Each side of a robot's wrist is closed by a cast cover on a flat milled cheek. This part seals the joint: on one side it keeps grease in, on both it keeps dust and oil mist out.

Positions are in mm from the tilt axis, x toward the tool:

- The cover's edge is a belt round three circles: radius 117 at (0, 0), 117 at (−182, 0) and 102 at (−300, 0).
- Eight M6 screws pass at (92, ±57.5), (−9.5, ±108.1), (−185.8, ±108.4) and (−324.2, ±90.3).
- Between the screws the cover's rim is only 6 wide.
- Gears are already in place when the seal goes on. They reach radius 94 about (0, 0) and 96 about (−182, 0).
- Tightened, the cover stands 0.8 off the cheek.
- The joint is static, at 5 to 50 °C, and is opened for service.
- Both sides of the wrist use it: 600 a year.

Grease rules out natural rubber, so I use NBR sheet. A flat shape at 600 a year suits a steel-rule die, which cuts edge, window and holes in one stroke.

The sheet is 1 mm thick. Closing to 0.8 mm squeezes it by a fifth, enough to fill milling marks without pushing the rubber out.

The outside follows the cover's edge. The window runs 14.5 mm inside it, wider than the 6 mm rim needs, so that every screw hole is enclosed by rubber: at least 5.25 mm remains outside a hole and 2.75 mm inside, but only 2.3 mm inside the two at (−9.5, ±108.1), where the window's edge runs straight. The strip also stays in one piece when it is handled. The window still passes over the gears, with 8.5 mm to spare at the first and 6.5 mm at the second.

The holes are 6.5 mm for M6, so the screws hold the gasket in place while the cover goes on. The shape is symmetrical about the x axis, so one part fits both cheeks.

CAD program (CadQuery, mm):

```python
"""Wrist gasket."""

import math
import cadquery as cq


def polar(radius, angle, centre=(0, 0)):
    return centre[0] + radius * math.cos(math.radians(angle)), centre[1] + radius * math.sin(math.radians(angle))


def round_lobes(outline, inset, angles):
    """Screw places inside an outline's edge: a list of angles for each of its circles."""
    return [polar(r - inset, a, (u, v)) for (u, v, r), turns in zip(outline, angles) for a in turns]


def apart(a, b):
    (module, teeth), (_, other_teeth) = a, b
    return module * (teeth + other_teeth) / 2


GASKET = 1  # as cut
IDLER = (4, 46)  # module, teeth
TILT_WHEEL = (4, 45)
IDLER_AT = (-apart(IDLER, TILT_WHEEL), 0)  # drive of axis 5
WRIST_COVER_OUTLINE = [(0, 0, 117), (*IDLER_AT, 117), (-300, 0, 102), (*IDLER_AT, 117)]
WRIST_COVER_SCREWS = round_lobes(WRIST_COVER_OUTLINE, 8.5, [(-95, -32, 32, 95), (92,), (105, 255), (268,)])


def tangents(circles, inset=0):
    """A belt laid counter-clockwise round circles: where it meets each, its middle there, and where it leaves."""
    circles = [(u, v, r - inset) for u, v, r in circles]
    normals = [math.degrees(math.atan2(b[1] - a[1], b[0] - a[0]) - math.acos((a[2] - b[2]) / math.dist(a[:2], b[:2]))) for a, b in zip(circles, circles[1:] + circles[:1])]
    arcs = []
    for (u, v, r), enter, leave in zip(circles, normals[-1:] + normals, normals):
        sweep = (leave - enter) % 360
        arcs.append([polar(r, enter + sweep * part, (u, v)) for part in (0, 0.5, 1)])
    return arcs


def outline(circles, inset=0):
    """The closed wire of such a belt."""
    arcs = tangents(circles, inset)
    sketch = cq.Workplane("XY").moveTo(*arcs[-1][2])
    for enter, middle, leave in arcs:
        sketch = sketch.lineTo(*enter).threePointArc(middle, leave)
    return sketch.close()


window = outline(WRIST_COVER_OUTLINE, 14.5).extrude(GASKET)
screws = cq.Workplane("XY").pushPoints(WRIST_COVER_SCREWS).circle(6.5 / 2).extrude(GASKET)

result = outline(WRIST_COVER_OUTLINE).extrude(GASKET).cut(window).cut(screws)
```
